This part carries a whole 30 kg motor on the machine and holds its front bearing. Measure from the shaft axis, with z = 0 at the mounting face and running back, in mm.

- Machine: 180 square, four 13.5 holes on a 200 circle at 45°, pilot 114.3 h7, at most 3.5 high.
- Housing: starts at z = 16, bore 163, with M6 threads at (±47.5, ±81.5) and (±81.5, ±47.5). The screw heads, 10 across and 6 high, may not stand out of the mounting face.
- Bearing: 90 outside, z = 15 to 38. A plate behind it is held by four M4 screws on a 118 circle at 45°.
- Shaft seal: 58 outside, z = 0 to 8, changed from the front.
- A circlip turns between seal and bearing, 51 across.
- The winding starts at z = 52.

Peak torque is 70 N m. The joint to the housing must keep out water jets. Quantity: 5,000 a year.

Seats, bosses and ribs all face one way or the other along the axis, so a die casting in A380 suits 5,000 a year. It has 0.5 mm of stock on the spigot and the turned end faces. I core the back of the flange down to a 4.5 mm skin, but leave full-depth bosses round the bolts and screws. Eight ribs run from the bearing hub to the spigot ring.

The spigot, 162.93 mm across and 7 mm long, is turned in one chucking with the bearing seat, so the rotor runs true to the housing. A groove in it, 3 mm wide, takes an O-ring. The hub ends 0.15 mm short of the bearing's rear face, so the plate presses on the bearing and not on the hub.

The seal's seat opens to the front. Behind it a lip with a 54 mm bore stops the seal. The lip ends at z = 11, and the circlip turns clear behind it, in a hollow over 80 mm wide. Counterbores 6.5 mm deep sink the M6 heads half a millimetre below the mounting face.

The model, in FreeCAD:

```python
"""Front shield."""

import math

import FreeCAD as App
import Part
from FreeCAD import Vector

STOCK = 0.5  # machining stock on the die castings
EDGE_BREAK = 0.4  # chamfer on their cut edges that a hand meets
FRAME, FRAME_R, FLANGE_T = 180, 18, 16
MOUNT_PCD, MOUNT_D = 200, 13.5  # 180 frame flange
PILOT_D, PILOT_H = 114.3, 3.2  # 180 frame pilot, h7
BARREL_R = 89
TIE_NEAR, TIE_FAR = 47.5, 81.5  # the eight shield screws
TIE_CBORE = 11.3
TIE_SINK = 6.5
RETAINER_TAP = 11
FRONT_BORE = 163
SPIGOT_L = 7
FRONT_PLAY = 0.07
GROOVE_W, GROOVE_H, GROOVE_AT = 3, 1.5, 3.5  # O-ring grooves; how far along a spigot they lie
FRONT_RING_D = FRONT_BORE - 2 * GROOVE_H
SEAL, SEAL_Z, LIP_D, PILOT_FLOOR = (38, 58, 8), 0, 54, -0.7  # bore, outside, width; it is changed from the front
FRONT_BEARING, FRONT_BEARING_Z = (40, 90, 23), 15  # 6308
HUB_END, SEAL_END = FRONT_BEARING_Z + FRONT_BEARING[2], SEAL_Z + SEAL[2]
HUB_FACE = HUB_END - 0.15  # the bearing stands proud, so that the retainer is sprung on to it
RETAINER_PCD = 118
PITCH = {3: 0.5, 4: 0.7, 5: 0.8, 6: 1, 8: 1.25}
CLEAR = {3: 3.4, 4: 4.5, 5: 5.5, 6: 6.6}
Z_AXIS = Vector(0, 0, 1)


def polar(r, angle):
    return r * math.cos(math.radians(angle)), r * math.sin(math.radians(angle))


def turned(point, angle):
    """A point (x, y) turned about the origin."""
    c, s = polar(1, angle)
    return point[0] * c - point[1] * s, point[0] * s + point[1] * c


def circle_of(pcd, count, start=0):
    return [polar(pcd / 2, start + 360 * k / count) for k in range(count)]


def half_section(*points):
    """A face in the XZ plane through points (r, z) or (r, z, corner radius)."""
    corners = []
    for before, point, after in zip(points[-1:] + points[:-1], points, points[1:] + points[:1]):
        corner = Vector(point[0], 0, point[1])
        if len(point) == 2:
            corners.append([corner])
            continue
        radius = point[2]
        a = (Vector(before[0], 0, before[1]) - corner).normalize()
        b = (Vector(after[0], 0, after[1]) - corner).normalize()
        half = a.getAngle(b) / 2
        reach = radius / math.tan(half)
        middle = corner + (a + b).normalize() * (radius / math.sin(half) - radius)
        corners.append([corner + a * reach, middle, corner + b * reach])
    edges = []
    for here, there in zip(corners, corners[1:] + corners[:1]):
        if len(here) == 3:
            edges.append(Part.Arc(*here).toShape())
        edges.append(Part.LineSegment(here[-1], there[0]).toShape())
    return Part.Face(Part.Wire(edges))


def revolved(*points):
    """An (r, z) outline, revolved about z."""
    return half_section(*points).revolve(Vector(0, 0, 0), Z_AXIS, 360)


def pins(points, d, z, length, draft=0):
    """Round pins from height z that narrow by the draft angle; a negative length runs down."""
    height, axis = abs(length), Vector(0, 0, math.copysign(1, length))
    if draft:
        end = d / 2 - height * math.tan(math.radians(draft))
        return Part.makeCompound([Part.makeCone(d / 2, end, height, Vector(x, y, z), axis) for x, y in points])
    return Part.makeCompound([Part.makeCylinder(d / 2, height, Vector(x, y, z), axis) for x, y in points])


def drafted_block(width, radius, z0, z1, draft):
    """A square block with round corners that narrows by the draft angle from z0 to z1."""
    flat, height = width / 2 - radius, abs(z1 - z0)
    end = radius - height * math.tan(math.radians(draft))
    profile = half_section((0, z0), (radius, z0), (end, z1), (0, z1))
    side = profile.translated(Vector(flat, -flat, 0)).extrude(Vector(0, 2 * flat, 0))
    corner = profile.revolve(Vector(0, 0, 0), Z_AXIS, 90).translated(Vector(flat, flat, 0))
    core = Part.makeBox(2 * flat, 2 * flat, height, Vector(-flat, -flat, min(z0, z1)))
    border = [part.rotated(Vector(0, 0, 0), Z_AXIS, 90 * k) for k in range(4) for part in (side, corner)]
    return core.multiFuse(border).removeSplitter()


def tapped(points, z, d, depth):
    """Blind tapped holes from height z, drilled four pitches deeper; a negative depth runs down."""
    drilled = depth + math.copysign(4 * PITCH[d], depth)
    return pins(points, d, z, depth).fuse(pins(points, tap_drill(d), z, drilled))


def tap_drill(d):
    return round(d - PITCH[d] + 0.01, 1)


def web(root, hub, rim, thick=4):
    """A drafted radial rib on the floor z = root, from hub (r, z) to rim (r, z)."""
    ends = []
    for r, z in (hub, rim):
        top = thick / 2 - abs(z - root) * math.tan(math.radians(2))
        ends.append(Part.makePolygon([
            Vector(r, -thick / 2, root), Vector(r, thick / 2, root),
            Vector(r, top, z), Vector(r, -top, z), Vector(r, -thick / 2, root)]))
    return Part.makeLoft(ends, True, True)


TIES = [turned((side * TIE_NEAR, TIE_FAR), 90 * k) for k in range(4) for side in (1, -1)]
MOUNTS = circle_of(MOUNT_PCD, 4, 45)
RETAINER_HOLES = circle_of(RETAINER_PCD, 4, 45)


def spigot_profile(d, tip, root, lead=0.5):
    """A turned register or bore as (r, z), from its chamfered mouth to its root; a negative lead makes it a bore."""
    return [(d / 2 - lead, tip), (d / 2, tip + math.copysign(lead, root - tip)), (d / 2, root)]


PILOT = spigot_profile(PILOT_D - 0.02, -PILOT_H, 0)
FRONT_SPIGOT = spigot_profile(FRONT_BORE - FRONT_PLAY, FLANGE_T + SPIGOT_L, FLANGE_T)
BEARING_SEAT = spigot_profile(FRONT_BEARING[1], HUB_FACE, FRONT_BEARING_Z, -0.8)
SEAL_SEAT = [*spigot_profile(SEAL[1], PILOT_FLOOR, SEAL_END, -0.7), (LIP_D / 2 - 1, SEAL_END)]
FRONT_BORES = [*BEARING_SEAT, (LIP_D / 2, FRONT_BEARING_Z), (LIP_D / 2, SEAL_END - 1.5)]


def flange_pockets():
    """The back of the flange is cored out between its rim, the spigot and the screw bosses."""
    top, depth = FLANGE_T + STOCK, FLANGE_T - 4
    pockets = drafted_block(FRAME - 6, FRAME_R - 3, top, top - depth, 2.5)
    for points, d in (([(0, 0)], FRONT_BORE + 1.6), (TIES, 15.5), (MOUNTS, 22)):
        pockets = pockets.cut(pins(points, d, top, -depth, -2.5))
    return pockets


def front_shield_casting():
    spigot, back, seat, seal = FRONT_BORE / 2 + STOCK, FLANGE_T + SPIGOT_L + STOCK, FRONT_BEARING[1] / 2, SEAL[1] / 2
    floor = 5  # back of the front wall
    top = FLANGE_T + STOCK
    shield = drafted_block(FRAME, FRAME_R, -STOCK, top, 1)
    shield = shield.makeChamfer(STOCK + EDGE_BREAK, [e for e in shield.Edges if abs(e.CenterOfMass.z - top) < 0.01])
    shield = shield.cut(Part.makeCylinder(80, back + 1, Vector(0, 0, -1)))
    shield = shield.fuse(revolved(
        (seal - 0.3, PILOT_FLOOR), (40, PILOT_FLOOR), (40.3, -1.7), (43.7, -1.7), (44.2, 1.5, 0.8), (47.3, 1.5, 0.8), (47.8, -2), (51.7, -2),  # grooved pilot
        (52, -PILOT_H), (PILOT_D / 2 + 0.35, -PILOT_H), (PILOT_D / 2 + 0.5, -STOCK), (spigot + 0.5, -STOCK), (spigot - 0.2, back),
        (77.9, back), (77.1, floor, 2), (seat + 5.3, floor, 2), (seat + 4.5, HUB_FACE + STOCK),  # spigot ring and bearing hub
        (seat - 0.25, HUB_FACE + STOCK), (seat - 0.9, FRONT_BEARING_Z + STOCK), (42, FRONT_BEARING_Z + STOCK), (41.5, 5, 1.5),
        (seal + 4.6, 5, 1.5), (seal + 4.3, SEAL_END + 3), (LIP_D / 2 - 0.3, SEAL_END + 3), (LIP_D / 2 - 0.5, SEAL_END - STOCK), (seal - 0.7, SEAL_END - STOCK))).removeSplitter()
    rib = web(floor - 1, (seat + 3, 32), (79.5, FLANGE_T - 1), 4.6)
    shield = shield.multiFuse([rib.rotated(Vector(0, 0, 0), Z_AXIS, 45 * k) for k in range(8)])
    shield = shield.fuse(pins(RETAINER_HOLES, 9.5, floor - 1, HUB_FACE + STOCK - floor + 1, 1)).removeSplitter()
    shield = shield.cut(flange_pockets())
    shield = shield.cut(pins(MOUNTS, MOUNT_D - 0.5, top, -FLANGE_T - 2 * STOCK, 2))
    shield = shield.cut(pins(TIES, 6, top, -FLANGE_T, 2))
    shield = shield.cut(pins(TIES, TIE_CBORE, -STOCK, TIE_SINK + STOCK, 3))
    return shield.removeSplitter()


back, groove = FRONT_SPIGOT[0][1], FLANGE_T + GROOVE_AT
shield = front_shield_casting()
shield = shield.cut(revolved((PILOT[0][0] - 0.5, -PILOT_H - 0.5), *PILOT[1:], (FRAME, 0), (FRAME, -5)))
shield = shield.cut(revolved((77, back + 2), (77, back), *FRONT_SPIGOT, (FRAME, FLANGE_T), (FRAME, back + 2)))
shield = shield.cut(revolved(
    (FRONT_RING_D / 2, groove - GROOVE_W / 2), (FRAME / 2, groove - GROOVE_W / 2),
    (FRAME / 2, groove + GROOVE_W / 2), (FRONT_RING_D / 2, groove + GROOVE_W / 2)))
shield = shield.cut(revolved((0, HUB_END + 2), (70, HUB_END + 2), (70, HUB_FACE), *FRONT_BORES, (0, FRONT_BORES[-1][1])))
shield = shield.cut(revolved((0, PILOT_FLOOR), *SEAL_SEAT, (0, SEAL_END)))
shield = shield.cut(pins(MOUNTS, MOUNT_D, 0, FLANGE_T))
shield = shield.cut(pins(TIES, CLEAR[6], 0, FLANGE_T))
shield = shield.cut(tapped(RETAINER_HOLES, HUB_FACE, 4, -RETAINER_TAP)).removeSplitter()
rim = [e for e in shield.Edges if abs(e.CenterOfMass.z) < 0.01 and e.Vertexes[0].Point.Length > BARREL_R - TIE_CBORE]
mouths = [e for e in shield.Edges if abs(e.CenterOfMass.z - FLANGE_T) < 0.01
          and isinstance(e.Curve, Part.Circle) and abs(e.Curve.Radius - MOUNT_D / 2) < 1e-6]
shield = shield.makeChamfer(EDGE_BREAK, rim + mouths)

result = shield
Part.show(result)
```
